An 8 g camera, 22 mm square, sits in a blind pocket in a robot's tail and must not rattle or come out when the robot lands, which throws it backward out of the pocket with about 20 N. Its back ends 0.7 mm below the surrounding face, where a 1 mm foam pad will lie on it; two M2.5 threads in that face are 15.5 mm either side of the camera's centre, and the camera's lead leaves beside one edge of its back, 7 mm from the line between the threads. The place is dry, and 200 are needed a year.

This is a flat bridge over a pocket, so I cut it by laser from 1.5 mm 5052-H32 sheet and tumble the edges. It needs no bend: the camera lies 0.7 mm deep, and a flat strip on the face squeezes the 1 mm pad by 0.3 mm, which takes up the play.

The strip is 39 mm long and 8 mm wide, with R2 corners and 2.7 mm holes at 31 mm centres. Its edges lie 4 mm from the centre line, so the lead at 7 mm stays free.

As a simply supported beam with all 20 N in the middle it sees 20 x 31 / 4 = 155 N mm. The section modulus is 8 x 1.5² / 6 = 3 mm³, so the stress is about 52 MPa, roughly a quarter of the sheet's yield.

The model, in FreeCAD:

```python
"""Camera strap."""

import FreeCAD as App
import Part
from FreeCAD import Vector

SIDES = (-1, 1)
CLEAR = {2: 2.4, 2.5: 2.7, 3: 3.4}  # clearance holes by thread size, M2.5 in the close fit
STRAP_Y, STRAP_W, STRAP_T = 15.5, 8, 1.5

length = 2 * STRAP_Y + STRAP_W
strap = Part.makeBox(length, STRAP_W, STRAP_T, Vector(-length / 2, -STRAP_W / 2, 0))
corners = [e for e in strap.Edges if abs(e.CenterOfMass.z - STRAP_T / 2) < 1e-6]
strap = strap.makeFillet(2, corners)

for s in SIDES:
    strap = strap.cut(Part.makeCylinder(CLEAR[2.5] / 2, STRAP_T + 2, Vector(s * STRAP_Y, 0, -1)))

result = strap
Part.show(result)
```
